The lower chassis of an 11 kg robotic mower carries everything that rolls or cuts and keeps hosed water out. Coordinates: x from the drive axle toward the tail, y from the centre plane, z from the lawn.

- Two drive units: axis z 105, faces at y ±155, spigot 47, four screws at ±34 by ±18.
- Two caster swivels: x −327, y ±157, each in two 22 × 7 bearings with undersides at z 116 and 136. An arm below sweeps a 53 radius, up to z 106, and carries a 94 × 52 wheel that trails by 28 at z 47.
- Cutter carrier: upright at x −134, round, 72 at its foot to 74.4 at its top; it slides 41. Its top is at z 168 when lowest. It has a lug toward the nose, 4 to 4.8 thick, and must not turn.
- Height cam: stands at x −209 on a floor at z 115.
- Battery room: x 70 to 125, y ±70, 57 high, filled from below.
- A lid with a gasket closes it at z 138.
- A cover with a foam seal closes the battery room from below at z 66. Its six screws are at x 61 and 132.7, y ±44, and at x 100, y ±80.5.
- Battery socket: on the room's roof at x 94, y 45, with a screw 14 to each side along y, at z 134.
- A rubber bellows keeps water out between cutter carrier and chassis. It is tied round a collar 93 across.
- Main board: underside z 136, screws at x −56 and 72, y ±50. Sensor board: underside z 126, screws at x −344, y ±22 and ±70.
- Ports through the floor, each with its own seal: M12 vent at x −277, y −60; M12 charge socket at x −322, y 0; M16 safety key at x 53, y 100.
- The cam has a 49 bore at its foot. Its detent leaf takes one screw at x −239.5, y 33, z 123.
- 50,000 a year.

So many bearings and seats need to agree in position that I put them all in one moulding. PC-ABS is tough and keeps its shape; walls and floors are about 3 mm. The main floor lies at z 76. Toward the nose it steps up to z 112, which leaves 6 mm over the sweeping caster arms and makes room for the cutter.

The caster bearings sit in round housings outboard of the wall, tied in by ribs. Collars at the sides receive the drive units, with a recess for an O-ring. A guide tube 96 mm long holds the cutter carrier, and 82 mm of that is engaged at the lowest cut. A slot in the tube keys the carrier. Tube and carrier share a 0.55 degree draft, so play stays even along the length. Slides in the mould form the collars and the ribbed battery box. The flange has a 3.6 mm deep gasket channel, fifteen screw ears and two pins that guide the lid.

CAD program (CadQuery, mm):

```python
"""Tub. The origin lies 8 mm behind the drive axle and 14 mm below the lawn: x here is the brief's x less 8, and z is the brief's z plus 14."""

import math
import cadquery as cq

DECK_Z = 14  # the ground under the wheels, which is z 0 in the brief
WALL = 3
SMALL_PILOT = 2.3
LARGE_PILOT = 3.3
WHEEL_R = 105
AXLE_X, AXLE_Z = -8, DECK_Z + WHEEL_R
MOUNT_Y = 155
MOUNT_SCREWS = [(x, y) for x in (-34, 34) for y in (-18, 18)]
SPIGOT_D = 47
CASTER_X = -335
CASTER_Y = 157
DOME_Z, DOME_R = 157, 24.5
SWIVEL_BEARINGS = (130, 150)
SEAT_608 = 21.92
FLOOR_Z = 90
NOSE_FLOOR_Z = 126
FLANGE_Z = 146
SEAM_Z = 152
TUB_PLAN = [(-412, 80, 25), (-380, 121, 20), (-318, 121, 12), (-298, 146, 12), (96, 146, 40), (108, 50, 200)]
SEAL_TAB_X, SEAL_TAB_Y, SEAL_TAB_Z = (-192, -162), -166.3, (129, 182)  # carries the warranty seal across the seam
SEAM_SCREWS = [(x, s * y) for x, y in ((-425, 48), (-246, 160), (-153, 160), (-60, 160), (46, 160), (115, 102), (-384, 131)) for s in (-1, 1)] + [(122, 0)]
SEAM_PINS, PIN_D, PIN_TOP = [(-292, s * 160) for s in (-1, 1)], 7, 171
EAR_TOP = 158
GASKET_HEIGHT = 3.6
TUB_GATE = (CASTER_X, 179.1, FLANGE_Z)
BATTERY_X, BATTERY_Y, BATTERY_Z = (62, 117), 70, (80, 137)  # the pack's room: its cells lie two long, in three nested rows of two (46 x 131 x 51)
BATTERY_PLUG = (86, 45)
BATTERY_EAR = 14
BATTERY_EAR_Z = 148
RIB_PITCH, PILASTER = 22, (108, 85.4)  # the battery box's ribs, and the upright edge beside it
COVER_SCREWS = [(x, s * y) for x, y in ((53, 2 * RIB_PITCH), (92, 80.5), (124.7, 2 * RIB_PITCH)) for s in (-1, 1)]  # the last pair in the feet of the outer ribs
VENT_AT, CHARGE_AT, KEY_AT = (-285, -60), (-330, 0), (45, 100)
MAIN_AT = (0, 0, 150)
MAIN_SCREWS = [(x, y) for x in (-64, 64) for y in (-50, 50)]
SENSOR_AT = (-362, 0, 140)
SENSOR_SCREWS = [(10, y) for y in (-70, -22, 22, 70)]
CUT_HEIGHTS = (20, 61)
CUTTER_X = -142
GUIDE_Z = (100, 196)
GUIDE_R = 36.7
LUG_Z = 111
LUG_THICK = 4
DIAL_X = -217
CAM_R = 27
DETENT_R = 30.5
DETENT_Z = 137.1
DETENT_HOLE = 4


def lean(height, draft):
    return abs(height) * math.tan(math.radians(draft))


def both_sides(half):
    """A whole outline from its +y half, which runs from nose to tail."""
    return [(x, -y, r) for x, y, r in half if y] + half[::-1]


def oblong(x0, x1, y0, y1, r=0):
    return [(x0, y0, r), (x1, y0, r), (x1, y1, r), (x0, y1, r)]


def sketch(corners, grow=0.0):
    """A wire through corners (u, v) or (u, v, radius), grown outward by grow."""
    points, radii = [cq.Vector(c[0], c[1]) for c in corners], [c[2] if len(c) > 2 else 0 for c in corners]
    if sum(a.cross(b).z for a, b in zip(points, points[1:] + points[:1])) < 0:
        points, radii = points[::-1], radii[::-1]
    bends = []
    for k, (p, r) in enumerate(zip(points, radii)):
        a, b = (p - points[k - 1]).normalized(), (points[(k + 1) % len(points)] - p).normalized()
        turn, out = math.atan2(a.cross(b).z, a.dot(b)), cq.Vector(a.y + b.y, -a.x - b.x).normalized()
        p, r = p + out * (grow / math.cos(turn / 2)), r and max(r + grow * math.copysign(1, turn), 0.4)
        run = r * abs(math.tan(turn / 2))
        bends.append((p - a * run, p - out * math.copysign(r / math.cos(turn / 2) - r, turn), p + b * run, r))
    edges = []
    for (start, middle, end, r), following in zip(bends, bends[1:] + bends[:1]):
        if r:
            edges.append(cq.Edge.makeThreePointArc(start, middle, end))
        edges.append(cq.Edge.makeLine(end, following[0]))
    return cq.Wire.assembleEdges(edges)


def tiers(corners, levels):
    """A solid through the outline at levels (z, grow)."""
    return cq.Solid.makeLoft([sketch(corners, grow).moved(cq.Location((0, 0, z))) for z, grow in levels], True)


def prism(corners, z0, z1, draft=1.0, grow=0.0):
    """The outline at z0, narrowing toward z1."""
    return tiers(corners, [(z0, grow), (z1, grow - lean(z1 - z0, draft))])


def lengthwise(corners, x0, x1, draft=1.0):
    """A prism along x, through corners (y, z)."""
    return prism(corners, x0, x1, draft).moved(cq.Location(cq.Plane.named("YZ")))


def cone(d, z0, z1, draft=1.0, at=(0, 0)):
    """A round boss or hole, d across at z0 and narrowing toward z1."""
    base = cq.Location(cq.Plane((at[0], at[1], z0), (1, 0, 0), (0, 0, z1 - z0)))
    height = abs(z1 - z0)
    solid = cq.Solid.makeCone(d / 2, d / 2 - lean(height, draft), height) if draft else cq.Solid.makeCylinder(d / 2, height)
    return solid.moved(base)


def bore(d, z0, z1, at=(0, 0)):
    return cone(d, z0, z1, 0, at)


def turned(*profile):
    """A solid of revolution about z, through points (radius, z)."""
    wire = sketch(profile).moved(cq.Location(cq.Plane.named("XZ")))
    return cq.Solid.revolve(cq.Face.makeFromWires(wire), 360, cq.Vector(0, 0, 0), cq.Vector(0, 0, 1))


def across(corners, y):
    """A side view (x, z), drawn out from -y to y."""
    return cq.Workplane("XZ", origin=(0, y, 0)).polyline(corners).close().extrude(2 * y).val()


def beside(spots, origin):
    """Places on a level board, in the product's coordinates."""
    return [(origin[0] + u, origin[1] + v) for u, v in spots]


def group(*shapes):
    """Several solids on one stack, to be joined or cut together."""
    return cq.Workplane("XY").newObject(shapes)


TUB = both_sides(TUB_PLAN)
AXLES = [cq.Location(cq.Plane((AXLE_X, 0, AXLE_Z), (s, 0, 0), (0, -s, 0))) for s in (1, -1)]  # left and right: z points outward, y up
CASTERS = [(CASTER_X, s * CASTER_Y) for s in (-1, 1)]
BATTERY_ROOM = oblong(*BATTERY_X, -BATTERY_Y, BATTERY_Y, 6)
BATTERY_LID = both_sides([(47, 52, 6), (60, 70, 6), (80, 87, 6), (110, 87, 3), (113, 76, 4), (124, 74, 8), (136, 48, 12)])
BATTERY_SCREWS = [(BATTERY_PLUG[0], BATTERY_PLUG[1] + s * BATTERY_EAR) for s in (-1, 1)]
DETENT_SCREW = (DIAL_X - DETENT_R, 37 - DETENT_HOLE)


def band(outer, inner, z0, z1):
    """A wall that follows the seam, between two distances from the tub's outline; it thins toward z1."""
    return prism(TUB, z0, z1, 1, outer).cut(prism(TUB, z0, z1, -1, inner))


def under_tub(wall):
    """The room under the raised nose and over the cutter, grown by wall."""
    top = NOSE_FLOOR_Z + wall
    nose = across([(-450, 70), (-450, top), (-271 + 0.6 * wall, top), (-241 + 1.1 * wall, 70)], 200)
    return nose.fuse(prism([(-290, -59), (CUTTER_X + 60, -59, 50), (CUTTER_X + 60, 59, 50), (-290, 59)], 75, top, 1, wall + 0.5))


def toward_tub(at):
    """A place at a seam screw, its x axis square to the flange and pointing outward."""
    spot, vertex = cq.Vector(*at), cq.Vertex.makeVertex(*at, 0)
    edge = min(sketch(TUB).Edges(), key=lambda e: e.distance(vertex))
    if edge.geomType() == "CIRCLE":
        outward = spot - edge.arcCenter()
    else:
        start, along = edge.startPoint(), edge.tangentAt(0)
        outward = spot - start - along * (spot - start).dot(along)
    return cq.Location(cq.Plane((*at, 0), outward, (0, 0, 1))), edge.distance(vertex)


def ear(at, width, root, z0, z1):
    place, gap = toward_tub(at)
    return prism([(root - gap, -width / 2), (width / 2, -width / 2, width / 2 - 0.2), (width / 2, width / 2, width / 2 - 0.2), (root - gap, width / 2)], z0, z1).moved(place)


def seal_tab(root, z0, z1, end):
    """Half of the warranty seal's tab: a bridge from the flange between z0 and z1, and a plate that runs on to end."""
    (x0, x1), y = SEAL_TAB_X, SEAL_TAB_Y
    return [prism(oblong(x0, x1, y, -TUB_PLAN[3][1] - root), z0, z1), prism(oblong(x0, x1, y, y + WALL), z0, end)]


def gate_pads(x, y, z):
    return [prism(oblong(x - 2.6, x + 2.6, s * (y - 2.4), s * y), z, z + WALL) for s in (-1, 1)]


def sump(wall):
    """The step in the floor on which the battery cover lies, shrunk by wall."""
    top, low = FLOOR_Z + 5.5, BATTERY_Z[0] + (wall or 1)
    return prism(BATTERY_LID, top, low, 1, 0.02 - wall).intersect(prism(TUB, top, low, 1, -1.5 - wall))


x1, (z0, z1) = BATTERY_X[1], BATTERY_Z
inner_floor, nose_floor = FLOOR_Z + WALL, NOSE_FLOOR_Z + WALL
main_posts, sensor_posts = beside(MAIN_SCREWS, MAIN_AT), beside(SENSOR_SCREWS, SENSOR_AT)

tub = cq.Workplane(obj=tiers(TUB, [(FLOOR_Z, -5), (FLOOR_Z + 3.5, -1.4), (FLANGE_Z, 0)]))
tub = tub.cut(group(under_tub(0)))

# flange with the gasket's channel
tub = tub.union(group(prism(TUB, FLANGE_Z, SEAM_Z, 1, 5)))
tub = tub.cut(group(band(3, -1, SEAM_Z, SEAM_Z - GASKET_HEIGHT)))
for at in SEAM_SCREWS:
    place, gap = toward_tub(at)
    tub = tub.union(group(
        ear(at, 9.5, 4, FLANGE_Z, SEAM_Z),
        cone(9.5, FLANGE_Z, 136, 1, at),
        prism(oblong(-gap - 1.5, 0, -1.4, 1.4), FLANGE_Z, 137).moved(place),
    ))
for at in SEAM_PINS:  # they find the lid's ears as it comes down
    pin = turned((0, SEAM_Z), (PIN_D / 2, SEAM_Z), (PIN_D / 2 - 0.1, EAR_TOP + 1), (1.6, PIN_TOP, 1), (0, PIN_TOP))
    tub = tub.union(group(ear(at, 9.5, 4, FLANGE_Z, SEAM_Z), pin.moved(cq.Location((*at, 0)))))
    tub = tub.cut(group(cone(3.4, FLANGE_Z, EAR_TOP + 4, 2, at)))
tub = tub.union(group(*seal_tab(4, FLANGE_Z, SEAM_Z, SEAL_TAB_Z[0])))

# ribbed battery box at the tail
tub = tub.union(group(lengthwise([(-BATTERY_Y - 3.6, z0 + 1), (BATTERY_Y + 3.6, z0 + 1), (BATTERY_Y + 3.6, z1 + 4, 8), (-BATTERY_Y - 3.6, z1 + 4, 8)], 96, x1 + 3.4, 1.5)))
tub = tub.union(group(prism(BATTERY_LID, z0 + WALL, z0, 1, -0.2), sump(0), ear(SEAM_SCREWS[-1], 9.5, -1, FLANGE_Z + 1, z1 + 1)))
slope = across([(x1, z0), (135, z0), (135, z0 + 8), (x1 + 6, z1 + 2.4), (x1, z1 + 2.4)], BATTERY_Y)
tub = tub.union(group(*[
    lengthwise(oblong(y - 1.3, y + 1.3, z0 + 1, z1 + 3), x1 + 2, 134).intersect(slope)
    for y in range(-2 * RIB_PITCH, 2 * RIB_PITCH + 1, RIB_PITCH)
]))
tub = tub.union(group(*[
    lengthwise([(y - 3.7, z0 + 1), (y + 3.7, z0 + 1), (y + 3.7, z0 + 13, 3), (y - 3.7, z0 + 13, 3)], x1 + 2, x + 3.9)
    for x, y in COVER_SCREWS[-2:]
]))
tub = tub.union(group(*[
    lengthwise(oblong(s * PILASTER[1] - 1.3, s * PILASTER[1] + 1.3, z0 + 1, FLANGE_Z + 1), 99, PILASTER[0])
    for s in (-1, 1)
]))

# collars and screw bosses of the drive units
collars = [cone(56, 143, MOUNT_Y, 1)] + [cone(9.8, 143, MOUNT_Y, 1, at) for at in MOUNT_SCREWS]
tub = tub.union(group(*[collar.moved(axle) for collar in collars for axle in AXLES]))

# caster housings on their outriggers
for x, y in CASTERS:
    s = math.copysign(1, y)
    tub = tub.union(group(
        cone(2 * DOME_R - 5.3, FLANGE_Z, DOME_Z + 6, 1, (x, y)).cut(cone(2 * DOME_R - 10.6, DOME_Z + 6, FLANGE_Z + WALL, 1, (x, y))),
        cone(29, FLANGE_Z, DOME_Z, 1, (x, y)),
    ))
    housing = turned((0, 125), (13.8, 125), (14.1, 129), (14.3, 135), (14.5, FLANGE_Z), (0, FLANGE_Z))
    tub = tub.union(group(housing.moved(cq.Location((x, y, 0)))))
    tub = tub.union(group(prism(oblong(x - 14, x + 14, s * 122, s * 140), FLANGE_Z, FLANGE_Z + 1.8)))
    tub = tub.union(group(*[prism(oblong(x + u - 1.4, x + u + 1.4, s * 119, s * 152), FLANGE_Z, NOSE_FLOOR_Z + 4) for u in (-11, 11)]))
    tub = tub.cut(group(
        bore(SEAT_608, 125, SWIVEL_BEARINGS[0] + 7, (x, y)),
        bore(SEAT_608, SWIVEL_BEARINGS[1], DOME_Z, (x, y)),
        cone(20.4, SWIVEL_BEARINGS[1], SWIVEL_BEARINGS[0] + 7, 1, (x, y)),
    ))
tub = tub.union(group(*gate_pads(*TUB_GATE)))
room = tiers(TUB, [(inner_floor, -6.3), (inner_floor + 2, -4.4), (SEAM_Z, -2.85)]).fuse(sump(WALL))
room = room.cut(
    under_tub(WALL),
    prism(BATTERY_ROOM, z0, z1 + WALL, 0.7, 3.1),
    *[cone(9.5, z0, FLOOR_Z + 3.5, 1, at) for at in COVER_SCREWS[:-2]],
)
tub = tub.cut(group(room))
tub = tub.cut(group(prism(oblong(107, 116.2, -2.3, 2.3), z1, FLANGE_Z)))

# guide tube of the cutter carrier, seat of the bellows, pilot of the cam and the detent's post
cutter = (CUTTER_X, 0)
tub = tub.union(group(
    cone(79.6, NOSE_FLOOR_Z, GUIDE_Z[0], 0.7, cutter),
    cone(80.6, nose_floor, GUIDE_Z[1], 0.6, cutter),
    cone(93.2, NOSE_FLOOR_Z, NOSE_FLOOR_Z - 7, 1, cutter).cut(cone(88, NOSE_FLOOR_Z - 7, NOSE_FLOOR_Z, 1, cutter)),
))
tub = tub.cut(group(cone(2 * (GUIDE_R + lean(GUIDE_Z[1] - GUIDE_Z[0], 0.55)), GUIDE_Z[1], GUIDE_Z[0], 0.55, cutter)))
tub = tub.cut(group(prism(oblong(CUTTER_X - 43, CUTTER_X - 30, -LUG_THICK / 2 - 0.9, LUG_THICK / 2 + 0.9), GUIDE_Z[1], DECK_Z + CUT_HEIGHTS[0] + LUG_Z - 3, 0.55)))
tub = tub.union(group(cone(2 * CAM_R - 5.4, nose_floor, nose_floor + 6, 1, (DIAL_X, 0)).cut(cone(2 * CAM_R - 9.6, nose_floor + 6, nose_floor, 1, (DIAL_X, 0)))))
tub = tub.union(group(
    cone(7, nose_floor, DETENT_Z, 1, DETENT_SCREW),
    *[prism(oblong(s * 2.75, s * 4.5, -4, 4), nose_floor, DETENT_Z + 1).moved(cq.Location((*DETENT_SCREW, 0))) for s in (-1, 1)],
))
tub = tub.union(group(*[cone(6.6, z1 + WALL, BATTERY_EAR_Z, 1, at) for at in BATTERY_SCREWS]))

# floor ribs and the posts of the boards
tub = tub.union(group(
    *[prism(oblong(-238, 60, y - 1.1, y + 1.1), inner_floor, inner_floor + 4) for y in (-122, -78, 78, 122)],
    *[prism(oblong(x - 1.1, x + 1.1, s * 60.3, s * 143), inner_floor, inner_floor + 22) for x in (-215, -170, -125) for s in (-1, 1)],
    *[prism(oblong(x - 1.1, x + 1.1, -143, 143), inner_floor, inner_floor + 18) for x in (AXLE_X - 34, AXLE_X + 34)],
))
tub = tub.union(group(
    *[cone(15, inner_floor, MAIN_AT[2], 3.7, at) for at in main_posts[:2]],
    *[cone(7.4, z1 + WALL, MAIN_AT[2], 1, at) for at in main_posts[2:]],
    *[cone(7.4, nose_floor, SENSOR_AT[2], 1, at) for at in sensor_posts],
))
tub = tub.cut(group(
    *[cone(10.4, FLOOR_Z, MAIN_AT[2] - 12, 3.7, at) for at in main_posts[:2]],
    prism(BATTERY_ROOM, z0, z1, 0.7),
))
spigots = [bore(SPIGOT_D + 0.4, 140, MOUNT_Y), bore(SPIGOT_D + 5.4, MOUNT_Y - 1.5, MOUNT_Y)] + [bore(LARGE_PILOT, 144, MOUNT_Y, at) for at in MOUNT_SCREWS]
tub = tub.cut(group(*[spigot.moved(axle) for spigot in spigots for axle in AXLES]))
tub = tub.cut(group(
    *[bore(LARGE_PILOT, 141, SEAM_Z, at) for at in SEAM_SCREWS],
    *[bore(LARGE_PILOT, z0, z0 + 10.5, at) for at in COVER_SCREWS],
    *[bore(SMALL_PILOT, MAIN_AT[2] - 9.5, MAIN_AT[2], at) for at in main_posts],
    *[bore(SMALL_PILOT, SENSOR_AT[2] - 9.5, SENSOR_AT[2], at) for at in sensor_posts],
    bore(SMALL_PILOT, DETENT_Z - 7, DETENT_Z, DETENT_SCREW),
    bore(16.4, FLOOR_Z, inner_floor, KEY_AT),
    bore(12.4, z1, z1 + WALL, BATTERY_PLUG),
    *[bore(12.4, NOSE_FLOOR_Z, nose_floor, at) for at in (VENT_AT, CHARGE_AT)],
    *[bore(SMALL_PILOT, BATTERY_EAR_Z - 8.5, BATTERY_EAR_Z, at) for at in BATTERY_SCREWS],
))

result = tub
```
